On a multirotor drone, one 10 mm square tube from the hub splits into two arms of the same tube, and a pair of these parts, above and below, clamps the three together with M3 bolts. With the hub's centre as datum, the inner tube lies along x and has its bolts at x = 142 and 160 mm; the arms' centre lines start from x = 161 mm at 39° to either side, with bolts 19.5 and 43 mm along each. A rotor pulls up with 7.3 N at 240 mm along each arm and may not wander more than a few millimetres sideways. Yearly need: 2,400, for use in dry air.

The joint must hold three tubes in line and stop the arms from levering out. Each rotor's moment at its outer bolt is 7.3 × 197 = 1,440 N·mm, which the inner bolt, 23.5 mm away, holds with 61 N. The inner tube's bolts carry both rotors: 2 × 7.3 × 187.5 = 2,740 N·mm at x = 160 mm, or 152 N over their 18 mm. Past that tube's end the plates alone carry this moment, 11.5 mm apart, with 240 N of pull or push in each. Even across the bolt hole, where about 24 mm² is left, that is 10 N/mm². That is light work for two plates of 1.5 mm phenolic laminate, routed from sheet.

Holes are 3.1 mm. The 0.1 mm of play over 23.5 mm already lets a rotor swing 0.1 / 23.5 × 209 = 0.9 mm at this plate, and the same play over the inner tube's 18 mm adds 0.1 / 18 × 248 = 1.4 mm. The tubes' own 3.1 mm holes double this to 4.5 mm, and the bolts at the hub bring it to 6.5 mm if every joint slips. That is more than the few millimetres allowed. Two neighbours can then take up 13 of the 24 mm between their blade tips; ordinary 3.2 mm holes would double that, and the blades could meet. The holes here, in the tubes and at the hub must therefore shrink to 3.05 mm, which halves the play and leaves a rotor 3.3 mm. M3 bolts are at most 2.98 mm thick, so they still pass if each hole lies within 0.03 mm of its place.

The edge runs at least 5.5 mm outside the arms' bolt lines and 5.5 mm past their last bolts. Between the arms the sheet stays whole out to about x = 195 mm and ends in a shallow hollow of 30 mm radius. This web ties the arms to each other and leaves no sharp crotch to crack. The outline is symmetrical, so one shape serves above and below.

CAD program (CadQuery, mm):

```python
"""Fork plate."""

import math
import cadquery as cq

M3_FIT = 3.1  # holes whose bolts locate the tubes: all their play moves a rotor 6.5 mm, and the blade tips are 24 apart
FRAME_T = 1.5
STUB_BOLT_R = (142, 160)
FORK_R, FORK_ANGLE = 161, 39  # the arms' lines meet at FORK_R
ARM_BOLT_S = (19.5, 43)
FORK_ROOT, FORK_MARGIN = 137.5, 5.5


def polar(r, degrees, about=(0, 0)):
    return about[0] + r * math.cos(math.radians(degrees)), about[1] + r * math.sin(math.radians(degrees))


def turned(point, degrees):
    return polar(point[1], degrees + 90, polar(point[0], degrees))


def outline(corners, thickness):
    """A plate through corners (x, y, radius), each rounded by its own radius."""
    body = cq.Workplane("XY").polyline([(x, y) for x, y, _ in corners]).close().extrude(thickness)
    for x, y, r in corners:
        body = body.edges(cq.selectors.NearestToPointSelector((x, y, thickness / 2))).fillet(r)
    return body


def on_arm(s, side=1, across=0):
    """A point of a fork that lies along +x: s along one of its arms, and across it away from the other arm."""
    x, y = turned((s, across), FORK_ANGLE)
    return FORK_R + x, side * y


FORK_HOLES = [(r, 0) for r in STUB_BOLT_R] + [on_arm(s, side) for side in (1, -1) for s in ARM_BOLT_S]

tip = ARM_BOLT_S[1] + FORK_MARGIN
half = [(FORK_ROOT, FORK_MARGIN + 0.5, 4), (FORK_R - 4, FORK_MARGIN + 2, 20), (*on_arm(tip, 1, FORK_MARGIN), 4), (*on_arm(tip, 1, -FORK_MARGIN), 4)]
plate = (
    outline(half + [(FORK_R + 32, 0, 30)] + [(x, -y, r) for x, y, r in reversed(half)], FRAME_T)
    .faces(">Z")
    .workplane(origin=(0, 0, 0))
    .pushPoints(FORK_HOLES)
    .hole(M3_FIT)
)

result = plate
```
